A plain 25 mm h6 shaft, which reverses, must drive this ring of a ball bearing and be held by it against 1.5 kN of thrust either way, using hand tools only. Distances are from the ball row's plane. Nine 7.938 mm balls run round the ring on a 38.5 mm pitch circle, with 0.02 mm clearance in the bearing, and load it with up to 7.85 kN. On both sides a rubber lip, 32.5 mm in free bore, rubs at 7.9 to 8.4 mm, and a pressed collar of 32.9 mm bore grips up to 11.3 mm. Both are slid on from the ends. The machine's plate lies at 16 mm on one side, and the ring may tilt 3 degrees toward it; on the other side 24 mm is free. Each year 100,000 are made.

The 33 mm outside follows from the lips and collars: it stretches the one by 0.5 mm and grips the other by 0.1 mm. The ring is turned from annealed 100Cr6 tube. Only the raceway and seal lands are induction hardened, then ground.

Toward the plate the ring ends at 14.3 mm, which leaves 0.9 mm at full tilt. The other end runs out to 19.8 mm to make room for two M6 x 0.75 set screws, which hold equally in both directions. Their holes lie at 14.8 mm, outside the collar and in soft steel, so the threads are not brittle. They are 120 degrees apart, so the screws push the shaft against the far side of the bore. The wall is only 4 mm, hence the fine pitch.

The bore is ground to 25.01 mm to slide over the shaft. End chamfers of 0.6 mm and countersinks of 6.6 mm let the lips pass unhurt.

The model, in build123d:

```python
"""Inner ring."""

from build123d import *

BORE, LAND_D, INNER_W, SHORT_END = 25, 33, 34.1, 14.3  # ISO 9628, for a 25 h6 shaft
BORE_PLUS = 0.01  # the middle of the bore's plus tolerance
LONG_END, RING_CHAMFER = INNER_W - SHORT_END, 0.6
BALL_D = 7.938
PITCH_D = 38.5
PLAY = 0.02
RACE_R = 0.52 * BALL_D
INNER_RACE = (PITCH_D - BALL_D) / 2 - PLAY / 4 + RACE_R  # radius at which the groove's centre lies
SCREW_D = 6
SCREW_L = 6
SCREW_Z = LONG_END - 5
SCREW_ANGLES = (-140, -20)
SCREW_MOUTH = 6.6  # countersunk, so that the seal lip slides over unhurt


def radial(angle, r, z):
    """The place at radius r and height z whose own z points away from the axis."""
    return Rot(0, 0, angle) * Pos(r, 0, z) * Rot(0, 90, 0)


def span(r0, r1, z0, z1):
    """The corners of a rectangle in a half section."""
    return (r0, z0), (r1, z0), (r1, z1), (r0, z1)


with BuildPart() as ring:
    with BuildSketch(Plane.XZ) as section:
        Polygon(*span((BORE + BORE_PLUS) / 2, LAND_D / 2, -SHORT_END, LONG_END), align=None)
        chamfer(section.vertices(), RING_CHAMFER)
        with Locations((INNER_RACE, 0)):
            Circle(RACE_R, mode=Mode.SUBTRACT)
    revolve()
    with Locations(*[radial(angle, LAND_D / 2, SCREW_Z) for angle in SCREW_ANGLES]):
        CounterSinkHole(SCREW_D / 2, SCREW_MOUTH / 2, SCREW_L, 90)

result = ring.part
```
